- Links a servo's output gear to the potentiometer that measures its angle. Any slack here becomes an error in position.
- Gear side: a blind socket, 4.4 mm round with one flat 1.5 from the axis, 2.6 deep.
- Potentiometer side: a 2.0 mm shaft with one flat 0.5 from its axis, facing the same way as the socket's flat. It reaches 2.1 into the socket.
- The two axes may lie 0.1 apart, along the flats.
- It must go together in one position only, pushed on by hand without harming the potentiometer.
- Torque: only the potentiometer's friction. 180 degrees of travel.
- 20,000 a year.

Slack is the enemy, so both joints are tight, and the plastic has to spring. I choose moulded acetal.

Outside, the coupler is a D of 4.46, which is 0.06 tight in the socket; the mould must hold ±0.04 on that. The flat allows one position only. The top edge has a 0.3 chamfer to start it.

The hole is also a D. From its flat to its far side it is 0.05 smaller than the shaft, so it pinches. Along the flat it is only 0.1 longer than the shaft is wide. The press into the socket closes it by about 0.06, which leaves the shaft 0.02 either way, or 0.04 at the small end of the mould's band.

A longer hole couldn't take up the axes' 0.1. The coupler turns and the offset does not: 90 degrees on, it lies across the flat, where the pinch leaves no room, and 0.1 would force the potentiometer's shaft sideways. So the axes must be brought into line, and the close hole does that. In a longer one, a free potentiometer would only ride round with the coupler, off centre by the room it had.

I ask the gear deck's designer to let the potentiometer's body shift 0.1 every way: a 2.9 hole round its 2.7 bush, and 9.8 between the cheeks that hold its 9.6 flats, measured at their root, where the draft brings them closest. The deck doesn't have this room yet, and without it this coupler would force the shaft at every angle, so the deck must be changed before this is made. Once the output runs in both its bearings, and while the potentiometer's screws are still slack, the output is turned from end to end, and the coupler draws the body into line. A body left free to shift could turn a little too, and that is slack, so a drop of epoxy at each flat then fixes it to the deck, and the screws are tightened when that has set. The body may set up to 1.6 degrees askew, so the servo's middle is set in its controller afterwards. The 0.04 that may be left in the hole is little enough for the shaft to follow by rocking in the potentiometer's bore, which is 0.04 wider than the shaft.

A pinch between solid walls would be stiff and would vary with every moulding. So I cut the back flat at 1.75 from the axis. That leaves a wall 0.8 thick, standing 0.45 clear of the socket, which can bend as the shaft enters. The mould's gate goes on this flat too, where nothing fits against it.

CAD program (build123d, mm):

```python
"""Coupler. Its D-shaped hole takes the potentiometer's shaft one way only, pinches its flat, and leaves it so little
room along the flat that it centres the potentiometer, whose body must be free to shift until it is glued.
Its flat back stands clear of the socket: it takes the gate, and is the spring of that pinch."""

from build123d import *

KEY_PRESS = 0.06
LEAD_IN = 0.3
KEY_D, KEY_FLAT, KEY_H, KEY_SLIDE = 4.4, 1.5, 2.6, 0.1  # the coupler and its socket, which one flat clocks; the press takes up 0.06 of the slide
KEY_BACK, KEY_PINCH = 1.75, 0.05  # the coupler's flat back, from its axis, and its grip on the potentiometer's shaft
POT_SHAFT = 2
POT_SHAFT_FLAT = 0.5


def key(more=0):
    """The coupler's outside: round, with one flat on its +X side."""
    with BuildPart() as part:
        with BuildSketch():
            Circle((KEY_D + more) / 2)
            with Locations((KEY_FLAT + more / 2, 0)):
                Rectangle(KEY_D, KEY_D, align=(Align.MIN, Align.CENTER), mode=Mode.SUBTRACT)
        extrude(amount=KEY_H)
    return part.part


with BuildPart() as coupler:
    add(key(KEY_PRESS))
    chamfer(coupler.edges().group_by(Axis.Z)[-1], LEAD_IN)
    split(bisect_by=Plane.YZ.offset(-KEY_BACK))
    with BuildSketch():
        with Locations((KEY_PINCH, 0)):
            SlotCenterToCenter(KEY_SLIDE, POT_SHAFT, rotation=90)
        with Locations((POT_SHAFT_FLAT, 0)):
            Rectangle(KEY_D, KEY_D, align=(Align.MIN, Align.CENTER), mode=Mode.SUBTRACT)
    extrude(amount=KEY_H, mode=Mode.SUBTRACT)
    chamfer(coupler.faces().sort_by(Axis.Z)[0].inner_wires()[0].edges(), LEAD_IN)

result = coupler.part
```
